The deck closes the top of a small inspection robot's body, in dust and drips, and must come off for service. From a datum midway between the wheels (x across, y towards the tail), it lies in a recess 3 mm deep, whose corners are at x ±77.3, y ±136.6 and x ±89.1, y ±122.7. A camera pod 88 wide fills the front middle from the nose back to y = -10, with rear corners of 14 radius. The battery hatch must lift out through the deck: its outline runs through (-78, 15), (-21.5, 15), (-21.5, 47.5), (70, 47.5), (70, 90) and (-78, 90), plus an 18 x 16 tab centred on (74, 68.7). Sixteen M3 threads wait below, at (±53.5, -131.5), (±84, ±98.5), (±84, 0), (±48.3, -78), (±48.3, -33), (0, -4.7), (±40, 128) and (-16.5, 42.8). The tyres keep it off the ground in a rollover. We need 300 a year, and our printer beds are 250 x 210.

At 272 long the deck is too big for the printer, and it is flat, so it is laser-cut from 3 mm ASA sheet. The thickness equals the recess depth and brings the top flush.

The outline is 177 x 272 with cut corners, which leaves 0.6 all round in the recess. Towards the pod and along most of the battery hatch's edge the gap is only 0.2, which lets less dirt in.

The cut-outs leave slender parts: two arms beside the pod, a bridge about 25 wide between pod and hatch, and a strip about 5 wide beside the hatch's tab. Sixteen countersunk M3 screws hold these down, five of them close round the pod. Their holes are drilled and countersunk in a jig after cutting, and the heads lie flush so that nothing catches when the robot drives on upside down.

CAD program (FreeCAD, mm):

```python
"""Deck. x and y run from the datum midway between the wheels; z runs up from the deck's underside, which lies on the floor of the recess."""

import FreeCAD as App
import Part
from FreeCAD import Vector

NOSE_Y = 154
SHEET = 3
SEAM = 0.2
DECK = [(77, 136), (88.5, 122.5)]
DECK_NOSE_SCREW, DECK_TAIL_SCREW, DECK_SIDE_X, DECK_SIDE_Y = (53.5, -131.5), (40, 128), 84, 98.5
DECK_BAY_SCREWS = [(-48.3, -78), (48.3, -78), (-48.3, -33), (48.3, -33), (0, -4.7)]
DECK_CRADLE_SCREW = (-16.5, 42.8)
BATTERY_HATCH = [(-78, 15), (-21.5, 15), (-21.5, 47.5), (70, 47.5), (70, 90), (-78, 90)]
HATCH_TAB, BATTERY_THUMB = (18, 16), (74, 68.7)
POD_X = 44
POD_BACK = -10
POD_CORNER = 14
SIDES = (-1, 1)
CLEARANCE = {2: 2.4, 2.5: 2.9, 3: 3.4, 4: 4.5}
SUNK_HEAD = {2: 4.5, 3: 6.75}  # ISO 10642


def both(points):
    """Points (x, ...) on both sides of the robot."""
    return [(side * x, *rest) for x, *rest in points for side in SIDES]


def closed(half):
    """The outline that a right half makes with its mirror image."""
    return [*half, *((-x, y) for x, y in reversed(half))]


DECK_FRONT_SCREWS = [*both([DECK_NOSE_SCREW, (DECK_SIDE_X, -DECK_SIDE_Y), (DECK_SIDE_X, 0)]), *DECK_BAY_SCREWS]
DECK_REAR_SCREWS = both([DECK_TAIL_SCREW, (DECK_SIDE_X, DECK_SIDE_Y)])
DECK_SCREWS = [*DECK_FRONT_SCREWS, *DECK_REAR_SCREWS, DECK_CRADLE_SCREW]


def outline(points):
    """A polygon's face at z = 0."""
    corners = [Vector(x, y, 0) for x, y in points]
    return Part.Face(Part.makePolygon([*corners, corners[0]]))


def rounded_box(x, y, width, length, radius):
    """A sheet-thick box from its low corner (x, y), with its upright edges rounded."""
    box = Part.makeBox(width, length, SHEET, Vector(x, y, 0))
    upright = [e for e in box.Edges if abs(e.CenterOfMass.z - SHEET / 2) < 0.01]
    return box.makeFillet(radius, upright)


def countersink(place, size, depth):
    """The cutter of a countersunk hole that goes down from the deck's top."""
    x, y = place
    d = CLEARANCE[size]
    lead_in = (SUNK_HEAD[size] - d) / 2
    hole = Part.makeCylinder(d / 2, depth, Vector(x, y, SHEET - depth))
    head = Part.makeCone(d / 2, d / 2 + lead_in, lead_in, Vector(x, y, SHEET - lead_in))
    return hole.fuse(head)


def quartered(points):
    """The outline that one corner's points make in all four corners."""
    return closed([*((x, -y) for x, y in points), *reversed(points)])


def pod(grow=0):
    x = POD_X + grow
    return rounded_box(-x, POD_BACK + grow - 2 * NOSE_Y, 2 * x, 2 * NOSE_Y, POD_CORNER + grow)


def battery_hatch(grow=0):
    """The battery hatch with its tab, grown all round; the tab grows by 0.6 at most."""
    tab = min(grow, 3 * SEAM)
    plan = outline(BATTERY_HATCH)
    if grow:
        plan = plan.makeOffset2D(grow, join=2)
    width, length = HATCH_TAB[0] + 2 * tab, HATCH_TAB[1] + 2 * tab
    x, y = BATTERY_THUMB
    thumb = rounded_box(x - width / 2, y - length / 2, width, length, 4 + tab)
    return plan.extrude(Vector(0, 0, SHEET)).fuse(thumb).removeSplitter()


deck = outline(quartered(DECK)).extrude(Vector(0, 0, SHEET))
deck = deck.cut(pod(SEAM))
deck = deck.cut(battery_hatch(SEAM))
for place in DECK_SCREWS:
    deck = deck.cut(countersink(place, 3, SHEET))

result = deck.removeSplitter()
Part.show(result)
```
